This upright wall crosses the chassis of a pallet stacker and holds the mast, which pulls and pushes on it with about 20 kN at its upper and lower ties. Heights are from the floor and widths from the centreline. Each tie takes four M12 screws, at ±270 and 28 above and below its middle, and a 12 mm dowel on the centreline; the middles are at 133 and 685, and the upper tie ends at 740. The wall joins side panels 784 apart and two legs, 120 wide at ±190 with their tops at 78. Hose unions 22 mm across pass at ±368, 122 up, and a bushed 36 mm harness way at 364 left, 620 up. A battery socket needs M6 screws at 337.5 right, 440 and 490 up. Lashing hooks enter through the panels 342 up and need 30 mm of room. It works indoors; 100 a year.

The wall has to pass a 20 kN couple from eight screws into the panels and legs. I cut it from 12 mm S355 plate by laser, because a flat piece with this many openings needs no tool at 100 a year.

The M12 holes are tapped in the plate itself. Of its twelve millimetres the screws engage ten, and each upper screw carries only 20 / 4 = 5 kN. The dowel holes are reamed 0.02 under size, so the dowels press in and set the mast's position.

The plate runs from 62 to 740 mm, level with the top of the upper tie. Its lower edge is notched 16 mm over each leg, so that it can be welded to the leg's top and beside it. At 342 mm each side edge has a relief 60 long and 35 deep for the hook, with corners of 26 mm radius to keep the stress low beside the weld. The ways are 28 mm for the unions and 36 for the harness.

The model, in CadQuery:

```python
"""Mast wall, seen from the side away from the mast: x runs to the right from the centreline, y is the height from the floor, z the thickness."""

import cadquery as cq

HALF_W = 400
PLATE = 8
BAY = HALF_W - PLATE  # half the width between the side panels
PANEL_HOLES = [(-187, 342), (-491, 342)]
WALL_RELIEF = (60, 35)
WAY_D = 36
WALL_T = 12
WALL_Z = (62, 740)
WALL_WAY = (-364, 620)
UNION_WAY_D = 28
LEG_X = 190
LEG_W = 120
LEG_TOP = 78
TIE_END = 110
MID_TIE_Z = 685
MAST_BOLT_X = 270
MAST_BOLT_PITCH = 56
BOTTOM_TIE_Z = LEG_TOP + TIE_END / 2  # the mast stands on the legs
MAST_DOWEL_D = 12  # one in each bolted tie sets the mast plumb
RAM_X = 368
PORT_Z = 122
PLUG_AT = (337.5, 560)
PIN_TIGHT = 0.02
CLEAR = {3: 3.4, 4: 4.5, 5: 5.5, 6: 6.6, 8: 9, 10: 11, 12: 13.5, 16: 17.5}


def mirrored(*half):
    """The corners of an outline that is the same left and right."""
    return [*half, *[(-x, y) for x, y in half[::-1] if x]]


PLUG_SCREWS = [(PLUG_AT[0], PLUG_AT[1] - dz) for dz in (70, 120)]
MAST_BOLTS = [(s * MAST_BOLT_X, z + k * MAST_BOLT_PITCH / 2) for z in (BOTTOM_TIE_Z, MID_TIE_Z) for s in (1, -1) for k in (1, -1)]


def hook_relief(side, middle, long, deep):
    """The corners of a notch in an edge that is welded to a side panel."""
    edge, floor = side * BAY, side * (BAY - deep)
    return [(edge, middle - long / 2), (floor, middle - long / 2), (floor, middle + long / 2), (edge, middle + long / 2)]


def make_mast_wall():
    low, high = WALL_Z
    deep = WALL_RELIEF[1]
    notch = [(LEG_X - LEG_W / 2, low), (LEG_X - LEG_W / 2, LEG_TOP), (LEG_X + LEG_W / 2, LEG_TOP), (LEG_X + LEG_W / 2, low)]
    return (
        cq.Workplane("XY")
        .polyline(mirrored(*notch, (BAY, low), *hook_relief(1, PANEL_HOLES[0][1], *WALL_RELIEF), (BAY, high)))
        .close()
        .extrude(WALL_T)
        # round the inner corners of the hook reliefs
        .edges("|Z")
        .filter(lambda e: abs(abs(e.Center().x) - (BAY - deep)) < 0.01)
        .fillet(0.75 * deep)
        .pushPoints(MAST_BOLTS)
        .circle(12 / 2)
        .cutThruAll()
        .pushPoints([(0, BOTTOM_TIE_Z), (0, MID_TIE_Z)])
        .circle((MAST_DOWEL_D - PIN_TIGHT) / 2)
        .cutThruAll()
        .pushPoints([(s * RAM_X, PORT_Z) for s in (1, -1)])
        .circle(UNION_WAY_D / 2)
        .cutThruAll()
        .pushPoints([WALL_WAY])
        .circle(WAY_D / 2)
        .cutThruAll()
        .pushPoints(PLUG_SCREWS)
        .circle(CLEAR[6] / 2)
        .cutThruAll()
    )


result = make_mast_wall()
```
